This disc breaks farm chemicals into drops by spinning them off its edge. It hangs on the shaft of a small motor under a crop-spraying drone.

What it has to fit (depths are from the shaft's shoulder, downward):
- shaft 5 mm, with a flat 2.1 mm from its axis; an M4 nut clamps the disc at 11
- a fixed feed plate whose underside is at 2, with twelve 2 mm holes at 17.4 mm radius and a 28.4 mm opening in the middle, through which the disc's hub reaches the shoulder

What it has to do:
- spread the liquid evenly to the rim
- throw 1.5 l/min at 16,000 rpm as mist, or 7 l/min at 3,500 rpm as coarse drops
- need no more than the motor's steady 0.07 N m

Make 40,000 a year. The disc must resist pesticides and be easy to replace.

Torque sets the diameter. Bringing 7 l/min up to rim speed at 3,500 rpm takes 0.117 kg/s × 366 rad/s × r². With r = 39 mm that is 0.065 N m. At 42 mm it would be 0.075, more than the motor gives, so the disc is 78 mm across.

PP-GF30 resists the chemicals and is stiff enough to spin. At 16,000 rpm the rim runs at 65 m/s, and a free ring of it would see about 1,140 × 65² = 4.8 MPa. Moulding gives ribs and D-shaped bore in one shot.

The middle is a dish with a sloping wall between 13.5 and 21.5 mm radius. The feed holes, at 17.4 mm, lie over that slope, which leads the liquid outward. Eighteen ribs, 2 mm high, then carry it round with the disc and fling it off the rim. They pass 1.2 mm under the feed plate.

The skin is 1.8 mm thick. The flat in the bore drives the disc, and one nut releases it.

CAD program (build123d, mm):

```python
"""Atomizer disc. Ribs fling the liquid off the rim. The shaft's shoulder is at z = -310, and depths from it run toward -z."""

import math
from build123d import *

def tan(degrees):
    return math.tan(math.radians(degrees))


def rect(x0, x1, y0, y1, radius=0):
    return [(x0, y0, radius), (x1, y0, radius), (x1, y1, radius), (x0, y1, radius)]


DRAFT = 1.5
DISC_D, DISC_SEAT, DISC_RIM, DISC_UNDER = 80, -310, -317, -321


def corners_of(points):
    """For each (x, y[, radius]): its place, the ways to its two neighbours, and its radius."""
    spots = [Vector(p[0], p[1]) for p in points]
    return [(c, (spots[k - 1] - c).normalized(), (spots[(k + 1) % len(spots)] - c).normalized(), p[2] if len(p) > 2 else 0)
            for k, (c, p) in enumerate(zip(spots, points))]


def sketch(points, plane=Plane.XY):
    """A polygon with rounded corners."""
    rounds = []
    for c, back, on, radius in corners_of(points):
        half = math.acos(max(-1, back.dot(on))) / 2
        reach = radius / math.tan(half)
        middle = c + (back + on).normalized() * (radius / math.sin(half) - radius) if radius else None
        rounds.append((c + back * reach, middle, c + on * reach))
    edges = []
    for k, (start, middle, end) in enumerate(rounds):
        edges.append(Edge.make_line(rounds[k - 1][2], start))
        if middle is not None:
            edges.append(Edge.make_three_point_arc(start, middle, end))
    return plane.location * Face(Wire(edges))


def inset(points, amount):
    """The same polygon with every side moved inward."""
    turn = math.copysign(1, sum(a[0] * b[1] - a[1] * b[0] for a, b in zip(points, [*points[1:], points[0]])))
    moved = []
    for c, back, on, radius in corners_of(points):
        sine = on.cross(back).Z * turn
        spot = c + (back + on) * (amount / sine)
        moved.append((spot.X, spot.Y, radius and max(radius - math.copysign(1, sine) * amount, 0.3)))
    return moved


def drafted(points, z0, z1, draft=DRAFT, plane=Plane.XY, mode=Mode.ADD, lean=(0, 0)):
    """Extrudes an outline from z0, narrowing toward z1; lean: how far it wanders in x and y for each mm."""
    far = [(x + lean[0] * (z1 - z0), y + lean[1] * (z1 - z0), r) for x, y, r in inset(points, abs(z1 - z0) * tan(draft))]
    return loft([sketch(points, plane.offset(z0)), sketch(far, plane.offset(z1))], ruled=True, mode=mode)


def boss(d, z0, z1, spots=((0, 0),), draft=DRAFT, plane=Plane.XY, mode=Mode.ADD):
    """Round bosses, d across at z0 and narrowing toward z1."""
    profile = [(0, z0), (d / 2, z0), (d / 2 - abs(z1 - z0) * tan(draft), z1), (0, z1)]
    one = Solid.revolve(sketch(profile, Plane.XZ), 360, Axis.Z)
    add([plane.location * Pos(x, y) * one for x, y in spots], mode=mode)


def turned(profile, mode=Mode.ADD):
    """Revolves (radius, z[, corner radius]) about Z."""
    return revolve(sketch(profile, Plane.XZ), Axis.Z, mode=mode)


rim = DISC_D / 2 - 1
with BuildPart() as disc:
    turned([(0, DISC_UNDER), (14, DISC_UNDER), (22, DISC_RIM), (rim, DISC_RIM), (rim - 0.1, DISC_RIM + 1.8), (21.5, DISC_RIM + 1.8),
            (13.5, DISC_UNDER + 1.8), (5.3, DISC_UNDER + 1.8), (5, DISC_SEAT), (0, DISC_SEAT)])
    for angle in range(0, 360, 20):
        drafted(rect(22.5, rim - 1, -0.55, 0.55), DISC_RIM + 1.8, DISC_RIM + 3.8, plane=Plane.XY.rotated((0, 0, angle)))
    with BuildPart(mode=Mode.SUBTRACT):
        boss(5.05, DISC_UNDER, DISC_SEAT, draft=-0.7)
        drafted(rect(-4, 2.12, -4, 4), DISC_UNDER, DISC_SEAT, -0.7, mode=Mode.INTERSECT)

result = disc.part
```
